Each side of a combat robot's nose needs armour against spinning steel blades. Each robot takes one on the left and one on the right, four a year in all.

- Datum: the robot's centre plane, and distance up the front face from its lower edge. The face is flat and leans back 4°.
- The weapon frame's outer face lies 21.5 mm from the centre plane; the side wall's front edge spans 90 to 100 mm. Cover the space between.
- The front face is 55 mm high.
- Six M4 screws enter a threaded block behind the hull wall: two columns 12 mm apart, three rows 10 mm apart, centred 39.5 mm out and 29 mm up.
- A tyre turns 4.2 mm behind the face, so a dent must stay shallow.
- Mass at most 35 g each.
- Quick to replace in the pits, and cheap to keep as a spare.

Mass decides the material: the plate must be tough, yet stay below 35 g. Titanium grade 2, 1.5 mm thick, gives about 27 g (5,980 mm³ × 4.51 g/cm³). Steel of the same size would weigh about 47 g.

The plate is a flat rectangle, 77 × 53 mm, laser-cut with 1 mm corner radii. Its inner edge starts 22 mm from the centre plane, just clear of the weapon frame, and its outer edge reaches 99 mm, so it backs onto the side wall.

Six 4.5 mm holes match the block. Their group sits 17.5 mm from the inner edge, which leaves a long unsupported span in front of the tyre; a heavy hit there can dent it. With no bends or countersinks, the same piece turned over fits the other side, so one spare serves both.

CAD program (build123d, mm):

```python
"""Front plate. Origin: the middle of its six holes, on its back; x outward."""

from build123d import *

PLATE_X, PLATE_W, PLATE_H, PLATE_T = 22, 77, 53, 1.5
BOLT_X, BOLT_UP, BOLT_PITCH_X, BOLT_PITCH_UP = 39.5, 29, 12, 10  # middle and pitch of the six screws
CLEAR = {2: 2.4, 3: 3.4, 4: 4.5}
SIDES = (1, -1)
BOLTS = [(i * BOLT_PITCH_X / 2, j * BOLT_PITCH_UP) for i in SIDES for j in (-1, 0, 1)]

with BuildPart() as plate:
    with BuildSketch() as outline:
        with Locations((PLATE_X - BOLT_X, -BOLT_UP)):
            RectangleRounded(PLATE_W, PLATE_H, 1, align=Align.MIN)
        with Locations(*BOLTS):
            Circle(CLEAR[4] / 2, mode=Mode.SUBTRACT)
    extrude(amount=PLATE_T)

result = plate.part
```
